This is one of the 36 blades of a small blower wheel, so 360,000 are needed a year. The wheel turns clockwise, seen from the inlet, at 2,800 rpm, and has to raise about 600 Pa, for which the air must leave faster than the rim moves. The blade spans 63 mm between the facing sides of two 1 mm galvanised steel discs, which can be pierced to suit between radii of 77 and 93 mm from the shaft; nothing may stand more than 2 mm beyond their outer sides, the air is indoor air with lint, and the motor's peak torque puts less than 1 N on each blade.

To throw the air forward, the blade starts nearly radial at a radius of 78.5 mm and bends through 80°, so that its tip leans about 61° forward of the radius. The section is two flat legs of 4.5 mm joined by one bend of 5 mm inside radius. One bend means one springback to correct in the die.

It is cut from 0.8 mm galvanised DX51D strip in a progressive die, which this volume pays for. Welding would burn the zinc, so each end has two 3 mm tabs that pass through the discs and fold flat, 0.8 mm proud. The tabs sit on the flat legs, because a curved tab wouldn't fold. Their corners are cut back 1 mm to find the slots.

The blade weighs 6.8 g and pulls outward with 0.0068 x 293² x 0.085 = 50 N. Each tab takes 12.5 N on 2.4 mm², about 5 MPa.

CAD program (OpenSCAD, mm):

```openscad
/*
Blade. Two pointed tabs at each end find their slots and are folded flat, toward the blade's hollow side.

The origin is the middle of the inner edge, 78.5 mm from the shaft. z points to the inlet, and x runs outward, leaning 15° back from the radius.
*/

$fn = 96;

WHEEL_T = 1;
BLADE_T = 0.8;
BLADE_L = 63;
BLADE_LEG = 4.5;
BLADE_R = 5;
BLADE_BEND = 80;
TAB_W = 3;
TAB_FOLD = 2.5;
TAB_R = 0.2;
TAB_LEAD = 1;

eps = 0.01;

// Points along an arc, both ends included.
function arc(centre, radius, from, to) =
    let (n = ceil($fn * abs(to - from) / 360))
    [for (i = [0:n])
        let (a = from + (to - from) * i / n)
        centre + radius * [cos(a), sin(a)]];

// The middles of a blade's two flat legs, x along the blade and y toward its back.
module blade_legs() {
    translate([BLADE_LEG / 2, 0, 0])
        children();
    translate([BLADE_LEG, -BLADE_R - BLADE_T / 2, 0])
        rotate(-BLADE_BEND)
            translate([BLADE_LEG / 2, BLADE_R + BLADE_T / 2, 0])
                children();
}

// The point where an arc of the blade's bend meets the second leg.
function bend_end(radius) = [
    BLADE_LEG + radius * sin(BLADE_BEND),
    -BLADE_R - BLADE_T / 2 + radius * cos(BLADE_BEND)
];

r = TAB_R + BLADE_T / 2;

// A folded tab, standing on z = 0 with its root sunk into the blade.
module tab() {
    bend = [-r, WHEEL_T - TAB_R];
    tip = -r - TAB_FOLD;

    intersection() {
        rotate([90, 0, 90])
            linear_extrude(TAB_W + 2 * eps, center = true)
                polygon(concat(
                    [[BLADE_T / 2, -eps]],
                    arc(bend, TAB_R + BLADE_T, 0, 90),
                    [[tip, WHEEL_T + BLADE_T], [tip, WHEEL_T]],
                    arc(bend, TAB_R, 90, 0),
                    [[-BLADE_T / 2, -eps]]
                ));

        // width and pointed end
        translate([0, 0, -1])
            linear_extrude(WHEEL_T + BLADE_T + 2)
                polygon([
                    [-TAB_W / 2, BLADE_T],
                    [-TAB_W / 2, tip + TAB_LEAD],
                    [-TAB_W / 2 + TAB_LEAD + eps, tip - eps],
                    [TAB_W / 2 - TAB_LEAD - eps, tip - eps],
                    [TAB_W / 2, tip + TAB_LEAD],
                    [TAB_W / 2, BLADE_T]
                ]);
    }
}

module blade() {
    centre = [BLADE_LEG, -BLADE_R - BLADE_T / 2];
    leg = BLADE_LEG * [cos(BLADE_BEND), -sin(BLADE_BEND)];

    linear_extrude(BLADE_L, center = true)
        polygon(concat(
            [[0, BLADE_T / 2]],
            arc(centre, BLADE_R + BLADE_T, 90, 90 - BLADE_BEND),
            [bend_end(BLADE_R + BLADE_T) + leg, bend_end(BLADE_R) + leg],
            arc(centre, BLADE_R, 90 - BLADE_BEND, 90),
            [[0, -BLADE_T / 2]]
        ));

    blade_legs()
        for (end = [0, 180])
            rotate([0, end, 0])
                translate([0, 0, BLADE_L / 2])
                    tab();
}

blade();
```
